This is the tub of a drone's removable battery, 1,500 a year. The datum is the centre of its underside, x forward, z up, in mm.

Inside stand twelve pouch cells side by side, each 218 long, 10.5 thick and 103 high, from x = -120 to 98. They weigh 4.6 kg together, may swell by a tenth in thickness, and must not slide forward into the management unit that starts at x = 101. That unit's connector, 12 x 50, comes through the floor at x = 109. A lid with the carrying handle joins the rim at z = 111. Foam strips, 200 x 10 and 9 thick, two on each long wall, grip the stack by its lower and upper edges and leave the cells' faces free to swell.

The pack drops into a bay whose guide ribs leave 252.2 x 145.2 at z = 94, narrowing downwards by 0.7 degrees a side. Two foam pads, 20 x 50, push up on the floor at x = -61 and 77 with 120 N together. Expect rain, -20 to 50 °C, and a fire rating for the material.

A deep tub with one opening suits injection moulding, and flame-rated PC-ABS V0 covers the fire requirement. The outside is 252 x 145 mm at the rim and 111 mm high. Its walls take the bay's own 0.7 degrees as their draft, so the play stays nearly even from top to bottom and the tub still leaves its mould.

Walls and floor are 1.6 mm. The cell stack is 126 mm wide and may grow by 12.6 mm, or 6.3 mm a side. Near the floor the inside is still about 139 mm wide, which leaves 6.5 mm a side. The 9 mm foam strips are squeezed to about 6.6 mm at the cells' lower edges and 7.8 mm at the upper ones; between the strips the faces have the whole gap to swell into.

A low rib across the floor, 1.6 mm thick and 7.4 mm high, stands 0.4 mm ahead of the cells and keeps them off the management unit. The connector's opening is 12.2 x 50.2 mm, a close fit round its block. The floor's outer edge is rounded by 2.6 mm, which also leads the pack into the bay.

The model, in CadQuery:

```python
"""Battery case. The datum, the centre of its underside, lies at (-11, 0, 166) here."""

import cadquery as cq

CORNER_R, RIB_R = 1, 0.5
SOCKET_X = 98
SOCKET_SIZE = (12, 50)
SEAM_DRAFT = 0.7
BATTERY_X = (-137, 115)
BATTERY_HALF = 72.5
BATTERY_Z = 166
BATTERY_CORNER = 5
CASE_TOP = 277
CASE_WALL = 1.6
CELL_SIZE = (218, 10.5, 103)
CELL_X = -131


def oblong(x0, x1, y0, y1, radius):
    return (
        cq.Sketch()
        .push([((x0 + x1) / 2, (y0 + y1) / 2)])
        .rect(x1 - x0, y1 - y0)
        .reset()
        .vertices()
        .fillet(radius)
        .reset()
    )


def socket_opening(play=1):
    return oblong(
        SOCKET_X - SOCKET_SIZE[0] / 2 - play,
        SOCKET_X + SOCKET_SIZE[0] / 2 + play,
        -SOCKET_SIZE[1] / 2 - play,
        SOCKET_SIZE[1] / 2 + play,
        1.5,
    )


def battery_plan(grow=0.0):
    return oblong(
        BATTERY_X[0] - grow,
        BATTERY_X[1] + grow,
        -BATTERY_HALF - grow,
        BATTERY_HALF + grow,
        BATTERY_CORNER + grow,
    )


def case_room(inset=0.0):
    depth = CASE_TOP - (BATTERY_Z + CASE_WALL - inset)
    return (
        cq.Workplane("XY", origin=(0, 0, CASE_TOP))
        .placeSketch(battery_plan(inset - CASE_WALL))
        .extrude(-depth, taper=SEAM_DRAFT)
        .faces("<Z")
        .edges()
        .fillet(CORNER_R + inset)
    )


floor = BATTERY_Z + CASE_WALL
rib_x0, rib_x1 = CELL_X + CELL_SIZE[0] + 0.4, CELL_X + CELL_SIZE[0] + 2

socket = (
    cq.Workplane("XY", origin=(0, 0, BATTERY_Z))
    .placeSketch(socket_opening(0.1))
    .extrude(CASE_WALL)
)

# holds the cells back
rib = (
    cq.Workplane("XY", origin=((rib_x0 + rib_x1) / 2, 0, floor))
    .rect(rib_x1 - rib_x0, 120)
    .extrude(BATTERY_Z + 9 - floor, taper=1)
)

case = case_room(CASE_WALL).cut(case_room()).cut(socket).union(rib)

# the foot of the rib
case = case.edges(
    cq.selectors.BoxSelector(
        (rib_x0 - 0.3, -60.5, floor - 0.3),
        (rib_x1 + 0.3, 60.5, floor + 0.3),
        boundingbox=True,
    )
).fillet(RIB_R)

result = case
```
